A cable guard 24 mm thick enters a robot's lower arm along the shoulder axis, through a round opening of 53 mm radius. One plate already closes the upper half of the opening and ends 0.2 mm above the axis. Design the piece for the lower half.

- Threads in the arm: three M4 at 60 mm radius, one straight below the axis and one 70° to either side of it.
- The arm's flat face reaches 67 mm from the axis.
- The guard sits in a slit grommet that needs a 30 mm hole, centred on the axis and shared by both plates.
- It must come off without unplugging or withdrawing the harness.
- Welding spatter and dust outside; no load.
- Quantity: 300 a year.

The piece is half a disc of 66 mm radius. That covers the 53 mm opening with a 13 mm rim, leaves 3.75 mm of sheet outside the screw holes, and stays 1 mm inside the arm's flat face.

Its straight edge lies 0.2 mm below the axis, so a 0.4 mm seam separates it from the upper plate and paint does not make them bind. Half of the 30 mm grommet hole is cut into that edge. Once its three screws are out, the plate drops away from the guard and the harness stays connected.

It is laser-cut from 2 mm 5052 aluminium and painted. Three 4.5 mm holes give the M4 screws a little freedom, so the two half holes can be lined up round the grommet.

The model, in FreeCAD:

```python
"""Shoulder cover."""

import math
import FreeCAD as App
import Part
from FreeCAD import Vector

SHEET = 2
CLEARANCE = {3: 3.4, 4: 4.5, 5: 5.5, 6: 6.6, 8: 9, 10: 11, 12: 13.5, 16: 18}


def polar(radius, angle, centre=(0, 0)):
    return centre[0] + radius * math.cos(math.radians(angle)), centre[1] + radius * math.sin(math.radians(angle))


COVER_RADIUS = 66
COVER_SEAM = 0.4
GROMMET_HOLE = 30
SHOULDER_LID_BOLTS = [polar(60, a) for a in (200, 270, 340)]

disc = Part.makeCylinder(COVER_RADIUS, SHEET)
half = Part.makeBox(2 * COVER_RADIUS + 2, COVER_RADIUS + 1, SHEET,
                    Vector(-COVER_RADIUS - 1, -COVER_RADIUS - 1 - COVER_SEAM / 2, 0))
piece = disc.common(half)

holes = [Part.makeCylinder(GROMMET_HOLE / 2, SHEET + 2, Vector(0, 0, -1))]
holes += [Part.makeCylinder(CLEARANCE[4] / 2, SHEET + 2, Vector(x, y, -1)) for x, y in SHOULDER_LID_BOLTS]

result = piece.cut(holes)
Part.show(result)
```
